- A peg on the rim of a vehicle stand's nut, for turning it by hand or with a slip-on tube.
- Datum: the nut's rim, on the peg's axis.
- Hole in the nut: M14 × 1.5, tapped 15.7 mm deep; drilled 12.5 mm across to 18 mm, then a 118° point.
- Tube: 15.06 mm bore, starting 14.5 mm out from the rim; it must slide on and off easily.
- The hand pulls sideways 215 mm from the rim, with 280 N in normal use. The tube itself yields at 570 N, and the peg should outlast it.
- Greasy, gritty surroundings.
- Four to a stand: 12,000 a year.

Bending where the peg leaves the nut decides the material. The neck there is 12 mm across, to relieve the thread. At 570 N it sees 570 × 215/170 = about 720 MPa. Bar of 42CrMo4, quenched and tempered to a 750 MPa yield, just outlasts the tube. Structural steel with a 355 MPa yield would be at its limit in normal use.

The peg is turned from 14.3 mm bar, whose own surface serves as the outside. It has 0.8 mm of play in the tube. It stands out 70 mm, so the tube overlaps it by 55 mm and can't tip far.

The inner end is a cone that matches the drill point. Screwed home, it seats on the floor of the hole, and the peg tightens there and not on the run-out of its thread. Chamfers lead it into the tube.

The part in FreeCAD (millimetres):

```python
"""Stub. The neck is the relief of its thread; the point seats on the floor of the hole."""

from math import radians, tan
import FreeCAD as App
import Part
from FreeCAD import Vector

EDGE, DRILL_POINT = 1, tan(radians(31))
STUB_D, STUB_L, NECK_D, STUB_NECK = 14.287, 70, 12, 2
STUB_M = 14
STUB_PITCH = 1.5
STUB_THREAD = 15
STUB_DRILL = 18
POINT_D = 7
SHANK_L = STUB_DRILL + (STUB_M - STUB_PITCH - POINT_D) / 2 * DRILL_POINT
POINT_L = (NECK_D - POINT_D) / 2 * DRILL_POINT

profile = Part.makePolygon([
    Vector(0, 0, -SHANK_L),
    Vector(POINT_D / 2, 0, -SHANK_L),
    Vector(NECK_D / 2, 0, POINT_L - SHANK_L),
    Vector(NECK_D / 2, 0, -STUB_THREAD),
    Vector(STUB_M / 2, 0, -STUB_THREAD + EDGE),
    Vector(STUB_M / 2, 0, -EDGE),
    Vector(NECK_D / 2, 0, -EDGE),
    Vector(NECK_D / 2, 0, STUB_NECK),
    Vector(STUB_D / 2 - EDGE, 0, STUB_NECK),
    Vector(STUB_D / 2, 0, STUB_NECK + EDGE),
    Vector(STUB_D / 2, 0, STUB_L - EDGE),
    Vector(STUB_D / 2 - EDGE, 0, STUB_L),
    Vector(0, 0, STUB_L),
    Vector(0, 0, -SHANK_L),
])

result = Part.Face(profile).revolve(Vector(0, 0, 0), Vector(0, 0, 1), 360)
Part.show(result)
```
